A finger on the roof of a toy drone has to work a small switch deep inside it. On one upright axis, with heights from the ground, the roof's face is at z 42.4 and has a round hole that is 7.4 mm wide at the bottom of its guide collar, at z 36.1, and 7.3 at the top; the collar is 9.3 mm across outside, and the switch's 2 mm plunger waits at z 25.3, needing 4 N and at most 0.25 mm of travel. The piece is put in from below before the roof is closed, must not fall out upward or hold the switch down through any stack of tolerances, and should not be pressed by accident; 50,000 a year.

One ABS moulding does it all: cap, flange and stem. ABS keeps its size well, which a sliding fit wants.

The cap is 7.0 mm across at its foot, so it slides in the collar with about 0.2 mm all round. Its top is at z 42.2, just under the roof's face, so a flat object laid on the roof doesn't press it. A shallow ring in the top marks it.

A 9.0 mm flange is too wide for the hole and keeps the button in. Its top is at z 35.5, 0.6 below the collar, so the button floats and only its own weight rests on the plunger. The switch ends the stroke, so no stop has to match its travel.

The stem reaches down 16.9 mm from the cap's face to the plunger and tapers from 2.2 to 1.8 mm for release. The cap is hollow round it, with walls of about 1 mm, so that most of the visible face has no thick lump behind it. The stem's own root is one, 2.2 mm across behind a face of 1.15 mm, and will leave a slight sink in the middle. That lies inside the marking ring and doesn't affect how the button works.

CAD program (FreeCAD, mm):

```python
"""Power button."""

import math
import FreeCAD as App
import Part
from FreeCAD import Vector

DRAFT = 0.7
BOARD_Z, BOARD_T = 22.0, 0.8
BUTTON_D = 7.0
BUTTON_TOP = 42.2
BUTTON_RING = (3.6, 2.4, 0.15)  # sunk in the cap: outside, inside, depth
FLANGE_Z = 35.5
FLANGE_D = 9.0
STEM_D = 2.2
SWITCH_H = 2.5
STEM_LOW = BOARD_Z + BOARD_T + SWITCH_H


def make_power_button():
    """Cap, flange and stem in one; built on its axis, at its height in the craft."""
    rim, wall, lean = BUTTON_D / 2, 1.0, math.tan(math.radians(DRAFT))
    low = FLANGE_Z - wall
    half = [
        (0, BUTTON_TOP),
        (rim - 0.08, BUTTON_TOP),
        (rim, FLANGE_Z),
        (FLANGE_D / 2, FLANGE_Z),
        (FLANGE_D / 2, low),
        (rim - wall, low),
        (rim - wall - 0.08, BUTTON_TOP - 1.15),
        (STEM_D / 2, BUTTON_TOP - 1.15),
        (STEM_D / 2 - lean * (BUTTON_TOP - STEM_LOW), STEM_LOW),
        (0, STEM_LOW),
    ]
    points = [Vector(x, 0, z) for x, z in half]
    profile = Part.Face(Part.makePolygon(points + points[:1]))
    button = profile.revolve(Vector(0, 0, 0), Vector(0, 0, 1), 360)

    top_edge = [e for e in button.Edges
                if isinstance(e.Curve, Part.Circle) and abs(e.CenterOfMass.z - BUTTON_TOP) < 0.01]
    button = button.makeFillet(0.4, top_edge)

    outside, inside, depth = BUTTON_RING
    base = Vector(0, 0, BUTTON_TOP - depth)
    ring = Part.makeCylinder(outside / 2, depth + 1, base).cut(
        Part.makeCylinder(inside / 2, depth + 1, base))
    return button.cut(ring)


result = make_power_button()
Part.show(result)
```
